This piece closes the top of a helicopter drone's oil-filled rotor gearbox and holds the mast's upper bearing. Datum: the mast's axis on the case's top face, z up, mm.

1. Case: bore 148, with a step at its mouth, 150.9 across and 2.8 deep, for a 2 mm O-ring round the cover's spigot. M5 threads at (±68, ±48), (0, 81), (±30, -79). 5 mm dowels at (76, 48) and (-76, -48).
2. Bearing 25 x 52 x 15, lower face at z 16. It pushes up with 2.7 kN.
3. Shaft seal 25 x 42 x 7 above it.
4. Three servo brackets, toward 90°, 210° and 330°. Each takes two M4 screws, 39 and 53 out and 28 aside (anticlockwise from above), and comes within 40 of the axis.
5. A guide bracket: two M4 at (±7, -80).
6. An M10 x 1 breather.
7. Oil must not leak past any screw.

We build 40 a year.

Lift goes up through the bearing's outer ring, so the seat is bored from below and ends in a shoulder at z 31. Seven M5 screws then hold 2.7 kN, about 0.4 kN each. A tower 62 mm across leaves 5 mm round the bearing and stays clear of the brackets. It ends at z 42, with the seal in its mouth.

The plate is 7 mm thick, too thin for blind M4 threads. A ring-shaped spigot, 4.5 mm deep, enters the case and lies under all six servo screws. There the metal is 11.5 mm thick, and the threads end inside it, so no oil passes. The guide's two holes go through, but lie outside the case's bore.

One dowel has a reamed hole. The other has a slot that points at the first, so their distance need not be exact.

It is milled from 6061-T6. Spigot, bearing seat and dowel seats are cut in one set-up, which keeps the mast true to the case.

The part in CadQuery (millimetres):

```python
"""Gearbox cover. The case's top face, z 0 in the brief, lies at z 264 here."""

import math
import cadquery as cq

SIDES = (1, -1)
K5 = 0.012
N7 = -0.012
SLIDE = 0.04
LEAD_IN = 0.5
DRIVE_FIT = 0.03
DOWEL_PLAY = 0.02
DOWEL_SLOT = (1, 0.05)
PITCH = {3: 0.5, 4: 0.7, 5: 0.8, 6: 1, 8: 1.25, 10: 1.5}
CLEAR = {3: 3.4, 4: 4.5, 5: 5.5, 6: 6.6, 8: 9, 10: 11}
PLATE_X = 82
BOX_R, BOX_WALL, BOX_Z, BOX_FRONT = 74, 4, (191, 264), 88
COVER_SCREWS = [(68, 48), (-68, 48), (68, -48), (-68, -48), (0, 81), (30, -79), (-30, -79)]
COVER_T = 7
TOWER_D = 62
TOWER_TOP = 306
BREATHER_AT = (30, 48)
COVER_SPIGOT = 4.5
COVER_DOWEL = 5
COVER_DOWELS = [(76, 48), (-76, -48)]
MAST_D = 25
MAST_STEPS = [(20 + K5, 183, 195), (MAST_D + DRIVE_FIT, 195, 232), (30, 232, 280), (MAST_D + K5, 280, 296), (MAST_D - SLIDE, 296, 491)]
SERVO_ANGLES = (90, 210, 330)
BRACKET_V = (24, 32)
BRACKET_FEET = (39, 53)
GUIDE_SCREW = (7, -80)
COVER_TOP = BOX_Z[1] + COVER_T


def revolved(points):
    """A half section (radius, z), turned about Z."""
    return cq.Workplane("XZ").polyline(points).close().revolve(360, (0, 0, 0), (0, 1, 0))


def tapped(d, depth):
    """Blind thread, down from the origin: the major diameter, and the tap drill three pitches deeper."""
    pitch = PITCH[d]
    core, end = (d - pitch) / 2, depth + 3 * pitch
    tip = end + core * math.tan(math.radians(20))
    return revolved([(0, 0), (d / 2, 0), (d / 2, -depth), (core, -depth), (core, -end), (0, -tip)])


def dowel_slot(d, first, second):
    """Length, width and angle of the slot for the second dowel of a pair: it points at the first, so that their distance is free."""
    return d + DOWEL_SLOT[0], d + DOWEL_SLOT[1], math.degrees(math.atan2(first[1] - second[1], first[0] - second[0]))


def cover_plate(z):
    plate = (
        cq.Workplane("XY", origin=(0, 0, z))
        .circle(BOX_R + BOX_WALL)
        .extrude(COVER_T)
        .rarray(1, 2 * COVER_SCREWS[0][1], 1, 2)
        .rect(2 * PLATE_X, 14)
        .extrude(COVER_T)
        .pushPoints([(0, -BOX_FRONT / 2)])
        .rect(74, BOX_FRONT)
        .extrude(COVER_T)
        .pushPoints([(0, BOX_FRONT / 2)])
        .rect(14, BOX_FRONT)
        .extrude(COVER_T)
    )
    # the inner corners, where the lugs leave the round wall
    return (
        plate.edges("|Z")
        .filter(lambda e: math.hypot(e.Center().x, e.Center().y) < BOX_R + BOX_WALL + 0.1 and abs(e.Center().y) > 1)
        .fillet(8.3)
    )


low, seat = BOX_Z[1], MAST_STEPS[3][1]
spigot = cq.Workplane("XY", origin=(0, 0, low - COVER_SPIGOT)).circle(BOX_R - 0.125).circle(41).extrude(COVER_SPIGOT)
tower = cq.Workplane("XY", origin=(0, 0, low)).circle(TOWER_D / 2).extrude(TOWER_TOP - low)

bearing_r, seal_r = (52 + N7) / 2, 21
bore = revolved([
    (0, low),
    (bearing_r + LEAD_IN, low),
    (bearing_r, low + LEAD_IN),  # bearing 6205
    (bearing_r, seat + 15),
    (19, seat + 15),
    (19, TOWER_TOP - 7),
    (seal_r, TOWER_TOP - 7),  # seal
    (seal_r, TOWER_TOP - LEAD_IN),
    (seal_r + LEAD_IN, TOWER_TOP),
    (0, TOWER_TOP),
])
cover = cover_plate(low).union(spigot).union(tower).cut(bore)

foot = tapped(4, 7.6)  # blind, so that no oil passes
for a in SERVO_ANGLES:
    for u in BRACKET_FEET:
        cover = cover.cut(foot.translate((u, sum(BRACKET_V) / 2, COVER_TOP)).rotate((0, 0, 0), (0, 0, 1), a))

# a reamed hole and a slot for the dowels
dowels = (
    cq.Workplane("XY", origin=(0, 0, low))
    .pushPoints(COVER_DOWELS[:1])
    .circle((COVER_DOWEL + DOWEL_PLAY) / 2)
    .pushPoints(COVER_DOWELS[1:])
    .slot2D(*dowel_slot(COVER_DOWEL, *COVER_DOWELS))
    .extrude(COVER_T)
)
cover = (
    cover.cut(dowels)
    .copyWorkplane(cq.Workplane("XY", origin=(0, 0, COVER_TOP)))
    .pushPoints([(s * GUIDE_SCREW[0], GUIDE_SCREW[1]) for s in SIDES])
    .hole(4)
    .pushPoints(COVER_SCREWS)
    .hole(CLEAR[5])
    .pushPoints([BREATHER_AT])
    .hole(10)
)

result = cover
```
